We need the closed lower end of a hydraulic cylinder, 274 bar, that pushes a cutter's jaw with 622 kN and pulls it back with 286 kN. Measured up from the jaw pin's axis, the barrel tube (228 mm outside, 170 mm bore) joins at 105 mm, with a 174 mm lip reaching 1.5 mm further down, and the piston comes down to 90 mm. The jaw's eye is 76 mm thick, swings 29° and reaches up to 64.2 mm as it does so; its pin enters from behind, 80 mm in diameter and ending in front in a 65 mm stub, must not turn, for which it has a 12.5 mm pocket in its underside, 68 mm behind the eye's middle, and carries caps 10 mm thick, of 72 mm in front and 87 mm behind, that need cover from rubble. The yearly number is 200.

The base closes the barrel and grips the jaw, so it is one piece: a cup above, a fork below. It is turned from S355 bar, since it must weld to the tube, and the fork is milled.

The cup is 15 mm deep, which keeps the weld at its rim and away from the floor's corner. A 10 mm radius eases that corner. The floor is 25 mm thick over a slot of 77 mm: 27.4 x 77² / (2 x 25²) = 130 MPa as a strip held at both sides.

The slot leaves 0.5 mm beside each face of the jaw's eye, and its floor, 65 mm above the pin's axis, clears the eye by 0.8 mm. Each ear is 53.5 mm thick with 17 mm of wall round the pin. The 80 mm bore comes from behind and ends in a relief before a 6 mm front lip, so the hone can run out. Caps sit in recesses 4 mm deep and stand 6 mm out of them. The barrel reaches out further and covers them from above; from the side only 4 mm of their rims is covered, which misses the need. The recesses must be 10 mm deep, so that the caps lie flush; the front lip, its relief and the pin's shoulder and ends then move in by 6 mm. The front ear still bears on 34.5 mm of the pin: 311,000 / (80 x 34.5) = 113 MPa, which S355 carries. An M12 thread from the fork's round end takes a set screw that locks the pin.

CAD program (OpenSCAD, mm):

```openscad
// Barrel base. The origin is on the cylinder's upper pin, 425 mm above the jaw pin's axis; z points up and the front faces -y.

$fn = 192;

eps = 0.01;
M12_D = 12;
LEAD_IN = 1;
RUN = 0.1;
CYLINDER_LENGTH = 425;
BORE = 170;
PIN_D = 80;
JAW_EYE = 38;
BARREL_FLOOR = -335;
BARREL_SEAM = -320;
BARREL_END = -360;
FLOOR_BLEND = 10;  // the base is a cup: its floor runs into the wall in a radius, below the seam
BARREL_D = 228;
BARREL_CHAMFER = 7;
RUN_OUT_D = BORE + 1;  // the hone runs out in the base's cup; only the piston's skirt enters
SEAM_ROOT_D = RUN_OUT_D + 3;
REGISTER_D = SEAM_ROOT_D + RUN;
TUBE_END = BARREL_SEAM - 1.5;
FORK_D = 206;
FORK_R = 57;
FORK_FACE = 92;
FORK_SLOT = JAW_EYE + 0.5;
FORK_ROOT = 13;
FORK_FLAT_END = BARREL_END - 3;
CAP_RECESS = 4;
EAR_PLAY = 0.3;
CAP_D = 72;
// each pin goes in from behind, under a larger cap, and ends in front in a stub that takes no thrust
STUB_D = 65;
REAR_CAP_D = 87;
STUB_HOLE = STUB_D + EAR_PLAY;
LOWER_CAP_Y = FORK_FACE - CAP_RECESS;
// the fork's bore ends at a lip under the front cap, in a relief for the hone
FORK_LIP_Y = LOWER_CAP_Y - 6;
FORK_RELIEF_D = PIN_D + 1;
FORK_RELIEF_W = 3;
FORK_LOCK_Y = 68;

// Points on an arc about [x, y], from angle a to angle b.
function arc(x, y, r, a, b, steps = 24) =
    [for (k = [0 : steps]) let (t = a + (b - a) * k / steps) [x + r * cos(t), y + r * sin(t)]];

module barrel() {
    rotate_extrude()
        polygon(concat(
            [[0, BARREL_END],
             [BARREL_D / 2 - BARREL_CHAMFER, BARREL_END],
             [BARREL_D / 2, BARREL_END + BARREL_CHAMFER],
             [BARREL_D / 2, BARREL_SEAM],
             [REGISTER_D / 2, BARREL_SEAM],
             [REGISTER_D / 2, TUBE_END],
             [RUN_OUT_D / 2, TUBE_END]],
            arc(RUN_OUT_D / 2 - FLOOR_BLEND, BARREL_FLOOR + FLOOR_BLEND, FLOOR_BLEND, 0, -90),
            [[0, BARREL_FLOOR]]));
}

// The fork seen from the front, with its roots blended into the barrel's end.
module fork_outline() {
    root_x = FORK_R + FORK_ROOT;
    root_z = BARREL_END - FORK_ROOT;
    polygon(concat(
        arc(-root_x, root_z, FORK_ROOT, 90, 0),
        arc(0, -CYLINDER_LENGTH, FORK_R, 180, 360, 96),
        arc(root_x, root_z, FORK_ROOT, 180, 90),
        [[root_x, BARREL_END + 1], [-root_x, BARREL_END + 1]]));
}

module fork_bore() {
    rotate_extrude()
        polygon([
            [0, LOWER_CAP_Y + eps],
            [STUB_HOLE / 2 + LEAD_IN, LOWER_CAP_Y + eps],
            [STUB_HOLE / 2 + LEAD_IN, LOWER_CAP_Y],
            [STUB_HOLE / 2, LOWER_CAP_Y - LEAD_IN],
            [STUB_HOLE / 2, FORK_LIP_Y],
            [FORK_RELIEF_D / 2, FORK_LIP_Y],
            [FORK_RELIEF_D / 2, FORK_LIP_Y - FORK_RELIEF_W],
            [PIN_D / 2, FORK_LIP_Y - FORK_RELIEF_W],
            [PIN_D / 2, LEAD_IN - LOWER_CAP_Y],
            [PIN_D / 2 + LEAD_IN, -LOWER_CAP_Y],
            [PIN_D / 2 + LEAD_IN, -LOWER_CAP_Y - eps],
            [0, -LOWER_CAP_Y - eps]]);
}

module fork() {
    difference() {
        intersection() {
            rotate([90, 0, 0])
                linear_extrude(BARREL_D, center = true)
                    fork_outline();
            translate([0, 0, -CYLINDER_LENGTH - FORK_R - 1])
                cylinder(d = FORK_D, h = CYLINDER_LENGTH);
        }

        // slot for the jaw's eye
        translate([-BARREL_D / 2, -FORK_SLOT, BARREL_END + 2 - BARREL_D])
            cube([BARREL_D, 2 * FORK_SLOT, BARREL_D]);

        // flats and cap recesses, front and rear
        for (side = [[90, CAP_D], [-90, REAR_CAP_D]]) {
            translate([0, sign(side[0]) * (FORK_FACE + FORK_R / 2), FORK_FLAT_END - BARREL_D / 2])
                cube([BARREL_D, FORK_R, BARREL_D], center = true);
            translate([0, 0, -CYLINDER_LENGTH])
                rotate([side[0], 0, 0])
                    translate([0, 0, LOWER_CAP_Y])
                        cylinder(d = side[1] + 2, h = CAP_RECESS + eps);
        }

        translate([0, 0, -CYLINDER_LENGTH])
            rotate([90, 0, 0])
                fork_bore();

        // lock screw, from below into the bore
        translate([0, FORK_LOCK_Y, -CYLINDER_LENGTH - FORK_R - eps])
            cylinder(d = M12_D, h = FORK_R + eps);
    }
}

union() {
    barrel();
    fork();
}
```
